The right upright of a patient lift's column. It carries one of the two guide rails on which the patient's carriage runs.

Datum: the rear of the rail's bed x 0, the rail's line y 0, the foot plate z 0; x backward, y outward, in mm.

- Foot plate at z 0, top plate at z 1,010.
- Rail bed: 25 wide, on the front; ten M5 screws at y 0, from z 405 to 945 at 60 pitch. The bed is tapped after it is fixed here.
- Side covers, inside face at y 23, need M4 threads at x 10 and 54, z 372 and 980, and at x 14 and 54, z 175 and 325.
- A lift actuator reaches y −24; springs behind swing to x 73.
- 700 Nm of bending in the fore-and-aft plane.
- 60 a year.

Bending runs fore and aft, so the post should be deep that way and narrow across, where actuator and cover leave 47 mm. A 70 × 40 × 2 box tube in S235 fits from y −18 to 22. Its modulus is about 7,670 mm³: 700 Nm gives 91 MPa, before the local rise at holes.

It is sawn square to 1,010 mm, drilled, and welded between the plates. The tube's middle lies 2 mm outside the rail's line, which leaves 1 mm between post and cover for the flanges of M4 rivet nuts. A 2 mm wall is too thin for a good M4 thread, so eight 6 mm holes in the outer face take those nuts.

In the front wall, ten 6.6 mm holes stand behind the bed's screws. They let the tap run through when the bed is machined on the finished weldment; the screws themselves end 0.5 mm inside the bed.

The part in FreeCAD (millimetres):

```python
"""Mast post right. The origin is the middle of the tube's foot, at x 35, y 2, z 0 from the brief's datum; the axes run the same way."""

import FreeCAD as App
import Part
from FreeCAD import Vector

CLEAR = {3: 3.4, 4: 4.5, 5: 5.5, 6: 6.6, 8: 9, 10: 10.5}
BEAM_X = 445
BEAM_T = 20
BEAM_SKIM = 0.5
BEAM_FACE = BEAM_X + BEAM_T - BEAM_SKIM
GUIDE_Y = 50
GUIDE_FROM = 600
GUIDE_L = 590
GUIDE_PITCH = 60
GUIDE_H = 30
GUIDE_BED_T = 7.5
GUIDE_X = BEAM_FACE + GUIDE_H
MAST_X, MAST_Y, MAST_DEEP, MAST_WIDE, MAST_WALL, MAST_TOP = GUIDE_X + GUIDE_BED_T, 52, 70, 40, 2, 1230
PLATE_T, DECK = 10, 210
MAST_LOW = DECK + PLATE_T
COVER_TAB_SCREW = (477, 592)
REAR_COVER_SCREWS = [(x, z) for x in (512, 556) for z in (COVER_TAB_SCREW[1], 1200)]
BOX_SCREWS = [(x, z) for x in (516, 556) for z in (395, 545)]
BASE_CORNER = 4
PLUS_X = (1, 0, 0)


def drill(shape, d, depth, way, points):
    """Holes from the points along a direction."""
    return shape.cut([Part.makeCylinder(d / 2, depth, Vector(*p), Vector(*way)) for p in points])


def rounded_box(w, h, length, corner):
    box = Part.makeBox(w, h, length, Vector(-w / 2, -h / 2, 0))
    upright = [e for e in box.Edges if abs(e.CenterOfMass.z - length / 2) < 0.01]
    return box.makeFillet(corner, upright)


def box_section(w, h, wall, corner, length):
    outer = rounded_box(w, h, length, corner)
    inner = rounded_box(w - 2 * wall, h - 2 * wall, length, corner - wall)
    return outer.cut(inner)


GUIDE_HOLES = [GUIDE_FROM + GUIDE_L % GUIDE_PITCH / 2 + k * GUIDE_PITCH for k in range(GUIDE_L // GUIDE_PITCH + 1)]
side = 1

post = box_section(MAST_DEEP, MAST_WIDE, MAST_WALL, BASE_CORNER, MAST_TOP - MAST_LOW)
post = drill(post, 6, 4, (0, -side, 0), [(x - MAST_X - MAST_DEEP / 2, side * MAST_WIDE / 2, z - MAST_LOW) for x, z in REAR_COVER_SCREWS + BOX_SCREWS])  # for M4 rivet nuts
post = drill(post, CLEAR[6], 4, PLUS_X, [(-MAST_DEEP / 2, side * (GUIDE_Y - MAST_Y), z - MAST_LOW) for z in GUIDE_HOLES])  # room for the tap behind the bed

result = post
Part.show(result)
```
